The camera lift of an inspection robot is driven by a worm between two angular-contact bearings. This part closes the rear of the worm's housing and holds the rear bearing in place.
- Housing: rear face 33.8 mm wide, from 15 mm below to 14 mm above the worm's axis, with a 22.04 mm bore.
- Bearing: 10 x 22 x 6 mm. Its outer ring ends 2 mm inside the rear face, level with the worm's end.
- A 16 x 22 mm shim, 0.5 mm nominal, lies on the outer ring and sets the end play.
- Thrust: 890 N rearward, when a snag makes the lift's clutch slip.
- Room: 5.5 mm behind the rear face, 14.5 mm above the axis.
- It must come off for re-shimming. Inside a dry hull, in grease.
- Yearly need: 20.

The thrust has to go from the bearing's outer ring into the housing without touching anything that turns. A ring-shaped spigot does this. It is 21.96 mm across, fits the bore, and stands 1.5 mm deep, which leaves exactly the 0.5 mm for the shim. Its 17 mm hollow keeps the cap 2 mm away from the worm's end and the inner ring.

The flange is 25.4 x 28.4 mm and 2.5 mm thick, so button heads still fit in the room behind it. Four M3 screws at 19 x 22 mm stand close outside the bore. They share 890 N, about 220 N each, and let the cap come off for a new shim.

Milling from 6061-T6 plate, on both sides, suits twenty a year. In grease inside a dry hull the part needs no coating.

CAD program (FreeCAD, mm):

```python
"""Worm cap. Its spigot takes the worm's thrust from the rear bearing, through the shim that sets the end play."""

import FreeCAD as App
import Part
from FreeCAD import Vector

CLEAR = {2: 2.4, 2.5: 2.9, 3: 3.4, 4: 4.5, 5: 5.5}
lead_in = 0.4
tight = 0.02
shim_t = 0.5
pivot_y = 122
thrust_d = 22
thrust_w = 6
thrust_reach = 17
worm_end = thrust_reach + thrust_w
housing_back = 147
housing_cap_t = 2.5
housing_cap_screws = (19, 22)
SIDES = (1, -1)  # left, right


def corners_of(w, h, centre=(0, 0)):
    return [(centre[0] + a * w / 2, centre[1] + b * h / 2) for a in SIDES for b in SIDES]


r, spigot = thrust_d / 2 - tight, housing_back - pivot_y - worm_end - shim_t

w, h = [size + 2 * 3.2 for size in housing_cap_screws]
plate = Part.makeBox(w, h, housing_cap_t, Vector(-w / 2, -h / 2, 0))
plate = plate.makeFillet(3, [e for e in plate.Edges if abs(e.Length - housing_cap_t) < 1e-6])

base = Vector(0, 0, -spigot)
ring = Part.makeCylinder(r, spigot, base)
ring = ring.makeChamfer(lead_in, [e for e in ring.Edges if abs(e.CenterOfMass.z + spigot) < 1e-6])
ring = ring.cut(Part.makeCylinder(r - 2.5, spigot, base))

cap = plate.fuse(ring).removeSplitter()
holes = [
    Part.makeCylinder(CLEAR[3] / 2, housing_cap_t, Vector(x, y, 0))
    for x, y in corners_of(*housing_cap_screws)
]
cap = cap.cut(holes)

result = cap
Part.show(result)
```
